- Two of these run lengthwise in a welded frame that carries equipment on a vehicle's deck: 60 a year.
- Datum: the vehicle's mid-length; y forward.
- End tubes cross at both ends, with their near faces at y −395 and y 490. They are 40 mm wide and 50 mm high, and all tops and undersides must be level.
- A middle tube of the same size meets the rail's inner side at y 50.
- Lugs on the deck hold the frame by M8 bolts from outside, at y −370 and y 465, 25 mm above the deck. The tapped weld-in bushes have 15.7 mm bodies.
- Load: 3 kN on the whole frame, three times that over a kerb. Assume it all enters by the middle tube and the deck gives no support between the lugs.
- Outdoors, wet.

Level tops call for the same 50 mm height as the cross tubes, so the rail is sawn from 40 × 50 × 4 mm box tube in S235, 885 mm long, with square ends that butt against the end tubes. Bare S235 would rust in the wet, so the frame is painted once it is welded.

Each rail takes half the load, 4.5 kN over a kerb, at the middle of an 835 mm span: 940 N m. With its rounded corners the section modulus is about 8,130 mm³, so it sees 116 MPa against a yield of 235 MPa.

A 4 mm wall is too thin to thread for M8, so the outer wall gets two 16 mm holes for the weld-in bushes. They go through that wall only and lie at mid-height, where bending is least. Each is 25 mm from its end of the tube. With the holes in the middle of the height, the rail can be turned over, and one piece serves left and right.

CAD program (FreeCAD, mm):

```python
"""Skid rail. The vehicle's y runs along z here, and the rail's outer side faces +x."""

import FreeCAD as App
import Part
from FreeCAD import Vector

WELD_BUSH = {6: (12, 16, 4), 8: (16, 25, 2)}  # tapped bushes for box tube: hole, collar, its height
TUBE_WALL = 4
SKID_Y = (-435, 530)
SKID_W = 40
SKID_H = 50
SKID_LUGS = (-370, 465)


def rounded_bar(width, depth, low, high, radius):
    """A rectangular bar along z with rounded long edges."""
    bar = Part.makeBox(width, depth, high - low, Vector(-width / 2, -depth / 2, low))
    long_edges = [e for e in bar.Edges if abs(e.BoundBox.ZLength - (high - low)) < 0.01]
    return bar.makeFillet(radius, long_edges)


def box_tube(size, wall, low, high, radius=None):
    """A rectangular tube along z."""
    radius = radius or 1.5 * wall
    outer = rounded_bar(size[0], size[1], low, high, radius)
    inner = rounded_bar(size[0] - 2 * wall, size[1] - 2 * wall, low - 1, high + 1, radius - wall)
    return outer.cut(inner)


rail = box_tube((SKID_W, SKID_H), TUBE_WALL, SKID_Y[0] + SKID_W, SKID_Y[1] - SKID_W)
for y in SKID_LUGS:
    # through the outer wall only
    rail = rail.cut(Part.makeCylinder(WELD_BUSH[8][0] / 2, SKID_W, Vector(0, 0, y), Vector(1, 0, 0)))

result = rail
Part.show(result)
```
